Three hinges on a lifting brush unit share one pin design: two at the brush's ends and one at the foot of a swinging rail.

From the hinge's middle, outward on each side: an ear with a lined bush of 25.04 mm bore, bearing from 30 to 41.5 mm, then a fixed lug from 42 to 52 mm with a 25 mm bore. The pin goes in from one side and must come out again for service. It may not turn in the lugs, or it would wear them. The lugs have an M6 thread 20 mm from the hinge's axis.

The load is up to 6.5 kN across the pin, shared by both ears, with slow swings of under 40 degrees. There is dust and rain, and nobody will grease it. 120 a year.

The load on each side is 3.25 kN, and the middle of the lug is about 11 mm from the middle of the bush. A 25 mm pin then bends to 3,250 × 11 / 1,534 = 23 MPa, so plain C45, turned and zinc plated, is enough. I make the shank 24.96 mm, to slide through both lugs and run in the bushes.

A head 54 mm across and 5 mm thick stops the pin on one side. It is that wide so that a 6.6 mm hole fits in it 20 mm off centre: an M6 screw through it into the lug keeps the pin from turning.

On the other side a groove of 23.9 mm takes a standard circlip. It starts 105.5 mm from the head, 1.5 mm beyond the 104 mm over the lugs. The tip is chamfered to lead the pin in.

The part in CadQuery (millimetres):

```python
"""Pivot pin, along z. The underside of its head lies on z = 0, and the hinge's middle on z = 52."""

import cadquery as cq

CLEAR = {3: 3.4, 4: 4.5, 5: 5.5, 6: 6.6, 8: 9, 10: 11, 12: 13.5, 14: 15.5, 16: 17.5}
PIVOT_D = 25
LUG_Y = 42
LUG_T = 10
PIN_HEAD, PIN_HEAD_T, PIN_SCREW = 54, 5, 20  # a screw through its head keeps each pivot pin from turning

PIN_GRIP = 2 * (LUG_Y + LUG_T) + 1.5
PIN_GROOVE = (23.9, PIN_GRIP, PIN_GRIP + 1.3)  # for a DIN 471 circlip of 25
PIVOT_PIN_OUTSIDE = [(PIN_HEAD - 1, -PIN_HEAD_T), (PIN_HEAD, 0.5 - PIN_HEAD_T), (PIN_HEAD, 0), (PIVOT_D - 0.04, 0), (PIVOT_D - 0.04, PIN_GRIP + 4), (PIVOT_D - 2, PIN_GRIP + 5)]

pin = (
    cq.Workplane("XZ")
    .polyline([(0, -PIN_HEAD_T), *[(d / 2, z) for d, z in PIVOT_PIN_OUTSIDE], (0, PIN_GRIP + 5)])
    .close()
    .revolve(360, (0, 0, 0), (0, 1, 0))
)

groove = (
    cq.Workplane("XY")
    .workplane(offset=PIN_GROOVE[1])
    .circle(30 / 2)
    .circle(PIN_GROOVE[0] / 2)
    .extrude(PIN_GROOVE[2] - PIN_GROOVE[1])
)
screw_hole = cq.Workplane("XY").center(PIN_SCREW, 0).circle(CLEAR[6] / 2).extrude(-PIN_HEAD_T)

result = pin.cut(groove).cut(screw_hole)
```
